Design the fixed axle of a belt roller that runs on two 6203 bearings (17 mm bore, 12 wide, inner ring 24.4 across). Measured upward from the lower bearing's underside, the bearings occupy 0 to 12 and 62 to 74 mm. A housing floor with a 23 mm hole lies from -10 to -2 mm; above, a casting has a 17 mm seat from 78 mm to its floor at 84 mm, with a 9 mm hole for an M8 screw through the 5 mm web behind. A loose spacer ring round the axle, 23 mm across with a 17.5 mm bore, fills 74.4 to 78 mm and keeps the roller from rising. The axle goes in from below after the roller is in place. The belt loads the roller with up to 3.4 kN sideways, and the inner rings must stay free to slide so that no bearing is clamped. Yearly need: 2,000.

Everything enters from below, so the axle has one thick end: a 22.9 mm collar that fills the housing's hole and carries the lower bearing's inner ring. Above it the shaft is ground to 16.99 mm, on which both inner rings slide. The M8 screw draws the shaft's end against the floor of its seat at 84 mm; the clamping force therefore stays out of the bearings.

Each bearing passes on 1.7 kN. The worst section is at the upper one, where the M8 thread hollows the shaft: about 1,680 N × 13 mm / 458 mm³ = 48 MPa, low for C45. The axle is turned, with a 2 mm wide relief at the collar for the grinding wheel's run-out, and blackened.

CAD program (OpenSCAD, mm):

```openscad
// Roller axle. Its collar's upper face lies on z = 0.

$fn = 96;

PITCH = [[3, 0.5], [5, 0.8], [6, 1], [8, 1.25]];
TAP_DRILL = [[3, 2.5], [5, 4.2], [6, 5], [8, 6.8]];
RELIEF_W = 2;  // run-out for the grinding wheel at a shoulder
RELIEF_DEEP = 0.3;
BELT_Z = 47;  // this, DECK_Z and AXLE_Z count from the underside of the housing's floor, 10 under the lower bearing
DECK_Z = 88;  // joint with the housing
BEARING_6203 = [17, 24.4, 40, 12, 6.7];
ROLLER_BEARING_Z = 25;  // their inner faces, from the belt's middle
SPACER_D = 23;
AXLE_D = BEARING_6203[0] - 0.01;  // shaft seat 6203, g6
AXLE_COLLAR_D = SPACER_D - 0.1;
AXLE_FOOT = 10;
AXLE_SEAT = 6;
AXLE_CHAMFER = 0.8;
AXLE_THREAD = 17;
AXLE_Z = BELT_Z - ROLLER_BEARING_Z - BEARING_6203[3];  // its collar, under the lower bearing
AXLE_L = DECK_Z + AXLE_SEAT - AXLE_Z;  // its screw draws it against the floor of its seat, and clamps no bearing
eps = 0.01;

// A blind hole, down from z = 0.
module bore(d, depth) {
    translate([0, 0, -depth])
        cylinder(d = d, h = depth + eps);
}

// A blind thread, with its core hole three pitches deeper.
module tapped(size, depth) {
    bore(size, depth);
    bore(lookup(size, TAP_DRILL), depth + 3 * lookup(size, PITCH));
}

// The turned outline, with the wheel's run-out above the collar.
module axle_profile() {
    r = AXLE_D / 2;
    collar_r = AXLE_COLLAR_D / 2;
    relief_r = BEARING_6203[0] / 2 - RELIEF_DEEP;
    polygon([
        [0, -AXLE_FOOT],
        [collar_r - AXLE_CHAMFER, -AXLE_FOOT],
        [collar_r, -AXLE_FOOT + AXLE_CHAMFER],
        [collar_r, 0],  // the collar rests in the housing's floor
        [relief_r, 0],
        [relief_r, RELIEF_W],
        [r, RELIEF_W],
        [r, AXLE_L - AXLE_CHAMFER],
        [r - AXLE_CHAMFER, AXLE_L],
        [0, AXLE_L]
    ]);
}

module axle() {
    difference() {
        rotate_extrude() axle_profile();
        translate([0, 0, AXLE_L]) tapped(8, AXLE_THREAD);
    }
}

axle();
```
